- The knuckle axle of a powered index finger. The finger swings 86° on it, many times a day.
- Two frame posts, each 2 mm thick with inner faces 8.4 mm apart, have holes reamed to 3.0 mm.
- Between them turns the finger's bronze hub, 8.3 mm long, with a 3.0 mm bore.
- Load: about 430 N from the linkage at full motor torque, 0.3 mm off the middle toward the near post.
- It goes in from the thumb's side after the finger is in place. There the finger's skin has a 4.3 mm opening; on the far side the opening is 6.2 mm.
- A repair workshop must be able to take it out and use it again.
- Sweat and splashes reach it.
- Needed: 200 a year.

Sweat calls for stainless steel, and a bronze hub running on it calls for a hard, smooth surface. Grade 420 gives both: the pin is turned and grooved, then hardened and ground.

At 2.97 mm it runs with 0.03 mm of play. The near post carries 430 × 5.5 / 10.4 = 227 N, which is 33 MPa on 6.9 mm². Taken as a point load, the force bends the pin to 227 N × 4.9 mm / 2.57 mm³ = 433 MPa, low for hardened steel.

A head 3.9 mm across and 0.8 mm thick passes the smaller skin opening and stops on the first post. A groove, 1.9 mm at its floor and 12.5 mm from the head, takes a standard E-clip outside the second post. The posts measure 12.4 mm over their outer faces, and the 0.5 mm clip has 0.05 mm of play in its groove, so 0.15 mm of end play is left. The clip pulls off and the pin pushes back out undamaged. The tip is chamfered to find the holes.

CAD program (CadQuery, mm):

```python
"""Index pin."""

import cadquery as cq

END_PLAY = 0.1
LEAD_IN = 0.3
KNUCKLE_PIN = 3
KNUCKLE_PLAY = 0.03
KNUCKLE_HEAD = 3.9
POST_T = 2
CLIP_GROOVE = 1.9
CLIP_T = 0.5
CLIP_PLAY = 0.05
INDEX_GAP = 8.4  # room between its posts
PIN_HEAD_T = 0.8


def turned(profile):
    """A body of revolution about z from (radius, z) corners."""
    return cq.Workplane("XZ").polyline(profile).close().revolve(360, (0, 0, 0), (0, 1, 0))


def knuckle_pin_profile(gap):
    r, groove = (KNUCKLE_PIN - KNUCKLE_PLAY) / 2, gap + 2 * POST_T + END_PLAY
    land = groove + CLIP_T + CLIP_PLAY
    return [(KNUCKLE_HEAD / 2, -PIN_HEAD_T), (KNUCKLE_HEAD / 2, 0), (r, 0), (r, groove), (CLIP_GROOVE / 2, groove), (CLIP_GROOVE / 2, land),
            (r, land), (r, land + CLIP_T), (r - LEAD_IN, land + CLIP_T + LEAD_IN)]


profile = knuckle_pin_profile(INDEX_GAP)

result = turned([(0, profile[0][1]), *profile, (0, profile[-1][1])])
```
